- Both feelers of a toy beetle that lives in pockets and gets dropped. They must bend at a knock and not pull out.
- They go up into the hollow head before the shell is fitted. Datum: shell rim z=0, x from the tail, mm.
- Head room: an upright oval centred on x=47.2, 3.2 along x, 5.0 across, straight to z=2 and domed above. The wall is 1.1 thick.
- One notch a side, 1.1 wide, from x=47.4, y=±1.9 out to x=48.2, y=±3.25. It is round on top, centred at z=2, and open down to the rim.
- A housing lip closes the head from below at z=-0.3.
- Moulds have no moving cores.
- Quantity: 200,000 a year.

Thin rigid feelers would snap, so these are injection moulded in TPE. Both grow from one plug, which saves handling two tiny parts and gives them an anchor that can't pass the notches.

The plug is an oval of 2.8 × 4.6 mm, which leaves 0.2 mm all round in the head. It reaches from z=2.75 down to the housing lip at -0.3, so the lip shuts it in. Its upper edge is chamfered to find the opening.

Each feeler is 1.3 mm thick. The notch is 1.1 wide and pinches it. Below the feeler a web fills the notch down to z=0.2, so hardly any open slot is left in the head. Outside, the feelers curve forward and apart to round tips, about 14 mm across in all.

Their centre lines lie in one plane, so the mould parts along it and opens straight.

The part in CadQuery (millimetres):

```python
"""Antennae."""

import cadquery as cq

RIM_HEIGHT = 10.9  # above the floor
SINK = 0.5  # the neck of the head is drawn on this far under the rim
HEAD_X, HEAD_R, HEAD_HALF, HEAD_Z = 47.2, 2.7, 3.6, 2
ANTENNA = [(48.2, 3.25), (49.9, 4.6), (51.4, 6.5)]  # where it leaves the head, middle, centre of the round tip
ANTENNA_D = 1.3
ANTENNA_ROOT, NOTCH_W, WEB_Z = (47.4, 1.9), 1.1, 0.2  # inside the head; the notch pinches the rubber
PLUG_R, PLUG_HALF, PLUG_TOP = 1.4, 2.3, 2.75  # joins the antennae inside the head
SPLIT_HEIGHT = 9.5
WALL = 1.1
PLAY = 0.05
LEAD_IN = 0.3


def head(wall=0):
    """The oval head on its upright neck; with wall, the room inside."""
    radius = HEAD_R - wall
    plane = cq.Plane(origin=(HEAD_X, 0, HEAD_Z))
    body = (
        cq.Workplane(plane)
        .circle(radius)
        .extrude(-(HEAD_Z + SINK))
        .union(cq.Workplane(plane).sphere(radius, angle1=0))
    )
    stretch = cq.Matrix([[1, 0, 0, 0], [0, (HEAD_HALF - wall) / radius, 0, 0], [0, 0, 1, 0]])
    return cq.Workplane(obj=body.val().transformGeometry(stretch))


def antenna_path(side):
    """Middle line of an antenna, from its root inside the head."""
    start, middle, tip = [cq.Vector(x, side * y, HEAD_Z) for x, y in ANTENNA]
    root = cq.Vector(ANTENNA_ROOT[0], side * ANTENNA_ROOT[1], HEAD_Z)
    outside = cq.Edge.makeThreePointArc(start, middle, tip)
    bend = cq.Edge.makeTangentArc(start, outside.tangentAt(0) * -1, root)
    inside = cq.Edge.makeThreePointArc(root, bend.positionAt(0.5), start)
    return cq.Wire.assembleEdges([inside, outside])


def antenna_notch(side, width=NOTCH_W):
    """The slot by which an antenna leaves the head: round on top, down to the underside of the web."""
    path = antenna_path(side)
    depth = HEAD_Z - WEB_Z
    return (
        cq.Workplane(cq.Plane(path.startPoint(), (0, 0, -1), path.tangentAt(0)))
        .moveTo(depth, -width / 2)
        .lineTo(0, -width / 2)
        .threePointArc((-width / 2, 0), (0, width / 2))
        .lineTo(depth, width / 2)
        .close()
        .sweep(path)
    )


def make_antennae():
    """Both antennae and the plug between them in soft rubber, so that a knock bends them; a web fills each notch."""
    antennae = (
        cq.Workplane("XY", origin=(HEAD_X, 0, PLUG_TOP))
        .ellipse(PLUG_R, PLUG_HALF)
        .extrude(SPLIT_HEIGHT + WALL - RIM_HEIGHT - PLUG_TOP)
        .faces(">Z")
        .chamfer(LEAD_IN)
    )
    for side in (1, -1):
        path = antenna_path(side)
        web = antenna_notch(side).intersect(head(PLAY))
        rod = (
            cq.Workplane(cq.Plane(path.startPoint(), (0, 0, -1), path.tangentAt(0)))
            .circle(ANTENNA_D / 2)
            .sweep(path)
        )
        tip = cq.Workplane(cq.Plane(path.endPoint(), (0, 0, -1), path.tangentAt(1))).sphere(ANTENNA_D / 2, angle1=0)
        antennae = antennae.union(web).union(rod).union(tip)
    return antennae


result = make_antennae()
```
